This part joins a lidar's spinning sensor to its bearing and takes the belt that turns it, at 600 rpm. Datum: the axis, and the bearing's top face as z = 0.

The bearing is 17 x 26 x 5 mm; its inner ring is 19.9 mm across. A 0.45 mm spiral ring for a 17 mm shaft locks it from below. A 1.5 mm round belt runs at z = 1.5 from a pulley 8.5 mm across at the cord's centre, turning at 3,565 rpm.

The sensor board's underside is at z = 9, with 2.2 mm tapping screws at (±14, -4) and (0, 18). From it hang a 12 mm coil column on the axis, down to z = -3.5, and a light gate 3.2 x 4.5 mm at (0, -20.3), down to z = 1.

Fixed parts: plate at z = -0.5; screw heads up to z = 1.8 within radius 18.2; vanes up to z = 2.8 between radius 19.7 and 20.9; a cover with a 55 mm opening from z = 3.5 to 5; under the bearing, a circuit board with its top at z = -7, and on it a 12 mm coil on the axis, up to z = -4. 2,000 a year.

The belt ratio is 3,565 / 600 = 5.94, so the cord's centre must run on 50.5 mm and the drum is 49 mm across. It is a thin ring hanging from a disc, outside the vanes, and stops 0.5 mm above the fixed plate. The disc, 2 mm thick and 53 mm across, overhangs the drum so that the belt can't climb off upward, and leaves 1 mm to the cover.

I mould it in ABS with drum and spigot in the core. Moulding scatter could use up so light a bearing fit, so the spigot is then turned: 17.06 mm over 3 mm of length for a light press, and relieved below. A 0.6 mm groove takes the spiral ring. The bore, 13.2 mm at its narrowest, clears the coil column by 0.6 mm all round.

Three bosses, 3 mm high, lift the board to its height and give the screws 5 mm of thread with the disc. A slot in the disc passes the light gate.

The model, in CadQuery:

```python
"""Lidar turntable."""

import cadquery as cq

TAPPING_PILOT = 1.75
DRAFT = 1
SHEET = 2
FLANGE_Z = 120
DECK_Z = FLANGE_Z + SHEET
LOWER_STANDOFF_L = 35
MID_T = 5
MID_UNDER = DECK_Z + LOWER_STANDOFF_L
MID_Z = MID_UNDER + MID_T
LIDAR_POST_L = 17
RING_PRESS = 0.06
LIDAR_BOARD_Z = MID_Z + LIDAR_POST_L
LIDAR_BASE_Z = LIDAR_BOARD_Z + 1
LIDAR_BASE_H = 6.5
HOOD_Z = LIDAR_BASE_Z + LIDAR_BASE_H
HEAD_SCREWS = ((14, -4), (-14, -4), (0, 18))
RING_BORE = 17
RING_W = 5
RING_STEP = 19.9
TABLE_D = 53
TABLE_T = 2
DRUM_D = 49
TABLE_BOSS_H = 3
TABLE_Z = HOOD_Z + 4.5
RING_FLOOR, RING_SEAT = 2, 3
SPIRAL_RING, SPIRAL_GROOVE, SPIGOT_LAND = (16.45, 19.75, 0.45), 0.6, 0.8
SPIGOT_SHOULDER = LIDAR_BASE_Z + RING_FLOOR + RING_W - TABLE_Z
VANE_R = 20.3
GATE_W = 3.2
GATE_L = 4.5

# Disc, belt drum and bearing spigot; the disc's underside is z = 0
shoulder, spigot, bore = SPIGOT_SHOULDER, (RING_BORE + RING_PRESS) / 2, RING_BORE / 2 - 1.7
groove = shoulder - RING_W
end = groove - SPIRAL_GROOVE - SPIGOT_LAND
table = (
    cq.Workplane("XZ")
    .polyline([
        (bore - 0.2, TABLE_T), (TABLE_D / 2, TABLE_T), (TABLE_D / 2, 0),
        (DRUM_D / 2 + 0.04, 0), (DRUM_D / 2 - 0.03, -4), (DRUM_D / 2 - 1.2, -4), (DRUM_D / 2 - 1.3, 0),
        (RING_STEP / 2 - 0.3, 0), (RING_STEP / 2 - 0.4, shoulder), (spigot, shoulder),
        (spigot, shoulder - RING_SEAT), (spigot - 0.05, end + 0.3), (spigot - 0.3, end), (bore, end),
    ])
    .close()
    .revolve(360, (0, 0, 0), (0, 1, 0))
)

spiral_groove = (
    cq.Workplane("XY", origin=(0, 0, groove - SPIRAL_GROOVE))
    .circle(RING_STEP / 2)
    .circle(SPIRAL_RING[0] / 2)
    .extrude(SPIRAL_GROOVE)
)
table = table.cut(spiral_groove)

bosses = (
    cq.Workplane("XY", origin=(0, 0, TABLE_T))
    .pushPoints(HEAD_SCREWS)
    .circle(4.8 / 2)
    .extrude(TABLE_BOSS_H, taper=DRAFT)
)
table = (
    table.union(bosses)
    .faces(">Z")
    .workplane(origin=(0, 0, 0))
    .pushPoints(HEAD_SCREWS)
    .hole(TAPPING_PILOT)
)

# for the light gate
gate = (
    cq.Workplane("XY", origin=(0, -VANE_R, 0))
    .placeSketch(cq.Sketch().rect(GATE_W + 1, GATE_L + 0.6).vertices().fillet(0.4))
    .extrude(TABLE_T, taper=-DRAFT)
)

result = table.cut(gate)
```
